Design one half of a round table top that parts along its diameter; two per table, 600 a year, both alike.

Datum: the middle of the straight edge, x towards the rim. The straight edge closes on the other half or on a 22 mm thick walnut leaf, 1,372 mm long with its grain along the seam, flush above and below.

Fixings underneath:
- slide rails on y = ±529, ending at x = 374, with 4.8 mm screws at x = 45, 167 and 289
- stiffeners on y = ±150, with 4.8 mm screws at x = 85, 325 and 565
- six tabs at y = 655, 215, 130, -165, -250 and -620, with 4 mm screws at x = 16 and 40
- locks at x = 14, y = ±577, with 4 mm screws 18 mm either side

People pull the half out by hand and lean on it with 300 N, 50 mm inside the rim. Humidity runs from 35 to 60 percent. The surface will be sanded back by 1 mm in time.

The leaf decides the grain direction. If this half's grain ran the other way, its seam would grow and shrink by some 15 mm a year while the leaf's stayed put. So the boards run parallel to the straight edge: edge-glued walnut, 22 mm thick, routed to a 686 mm radius, sanded and varnished.

The overhang then bends across the grain. At the rails' ends 300 × 0.262 = 79 Nm, spread over the 1,150 mm chord, gives 0.85 MPa, against roughly 5 MPa at failure. The stiffeners add to that and keep the panel flat.

All 28 pilots are drilled from below, 18 mm deep. That leaves 4 mm under the surface, and 3 mm after sanding.

The rim is rounded to 2 mm above and below for arms and hands. The straight edge gets only a 0.5 mm arris, so the closed seam stays a hairline. Underneath, 35 mm inside the rim, a groove 140 × 16 mm and 8 mm deep gives the fingers something to pull on.

The part in FreeCAD (millimetres):

```python
"""Top half."""

import FreeCAD as App
import Part
from FreeCAD import Vector

RADIUS = 686
TOP_T = 22
EASE, ARRIS = 2, 0.5  # the rim is rounded; the seam closes to a hairline
GRIP_L, GRIP_W, GRIP_DEEP, GRIP_IN = 140, 16, 8, 35  # finger grooves underneath
PILOT_4 = 2.8
PILOT_5 = 3.5
PILOT_DEEP = 18
RAIL_T = 22
WELL_Y = 472
FRAME_Y = WELL_Y + RAIL_T
SLIDE_D = 24
TOP_RAIL_Y = FRAME_Y + SLIDE_D + RAIL_T / 2
TOP_SCREW_X = (45, 167, 289)
TOP_BATTEN_L = 540
TOP_BATTEN_X = 325
TOP_BATTEN_Y = 150
LOCK_Y = 577
LOCK_IN = 14
LOCK_SCREW_Y = 18
BATTEN_END = 30
TAB_SCREW_X = (16, 40)
RIM_TAB_Y, FOLD_TAB_Y = (655, -620), (-250, -165, 130, 215)  # staggered, to pass the other half's; the leaf folds at y = -190 against one half and 190 against the other, with a tab on either side
BOTH = (-1, 1)


def batten_screws(length):
    return [(k * (length / 2 - BATTEN_END), 0) for k in (-1, 0, 1)]


def pilots(places, points):
    """Pilots in a panel's underside, for fittings at these places."""
    return [(px + x, py + y) for px, py in places for x, y in points]


def fitting_pilots(tabs, locks):
    return pilots(tabs, [(x, 0) for x in TAB_SCREW_X]) + pilots(locks, [(0, s * LOCK_SCREW_Y) for s in BOTH])


def drills(points, diameter):
    return [Part.makeCylinder(diameter / 2, PILOT_DEEP, Vector(x, y, 0)) for x, y in points]


TOP_TABS, TOP_LOCKS = [(0, y) for y in RIM_TAB_Y + FOLD_TAB_Y], [(LOCK_IN, s * LOCK_Y) for s in (1, -1)]
TOP_BATTENS = [(TOP_BATTEN_X, s * TOP_BATTEN_Y) for s in BOTH]
RAIL_PILOTS = [(x, s * TOP_RAIL_Y) for x in TOP_SCREW_X for s in BOTH]
TOP_BATTEN_PILOTS = pilots(TOP_BATTENS, batten_screws(TOP_BATTEN_L))

half = Part.Face(Part.makePolygon([
    Vector(x, -2 * RADIUS, z)
    for x, z in [
        (0, 0),
        (2 * RADIUS, 0),
        (2 * RADIUS, TOP_T),
        (ARRIS, TOP_T),
        (0, TOP_T - ARRIS),  # the seam's arris
        (0, 0),
    ]
])).extrude(Vector(0, 4 * RADIUS, 0))

# turned so that the cylinder's own seam line falls in the half cut away
disc = Part.makeCylinder(RADIUS, TOP_T).rotated(Vector(0, 0, 0), Vector(0, 0, 1), 180)
rims = [e for e in disc.Edges if isinstance(e.Curve, Part.Circle)]
top = disc.makeFillet(EASE, rims).common(half)

grip_x = RADIUS - GRIP_IN
r = GRIP_W / 2
s = GRIP_L / 2 - r
grip = Part.Face(Part.Wire([
    Part.LineSegment(Vector(grip_x + r, -s, 0), Vector(grip_x + r, s, 0)).toShape(),
    Part.Arc(Vector(grip_x + r, s, 0), Vector(grip_x, s + r, 0), Vector(grip_x - r, s, 0)).toShape(),
    Part.LineSegment(Vector(grip_x - r, s, 0), Vector(grip_x - r, -s, 0)).toShape(),
    Part.Arc(Vector(grip_x - r, -s, 0), Vector(grip_x, -s - r, 0), Vector(grip_x + r, -s, 0)).toShape(),
])).extrude(Vector(0, 0, GRIP_DEEP))

result = top.cut(
    [grip]
    + drills(RAIL_PILOTS + TOP_BATTEN_PILOTS, PILOT_5)
    + drills(fitting_pilots(TOP_TABS, TOP_LOCKS), PILOT_4)
)
Part.show(result)
```
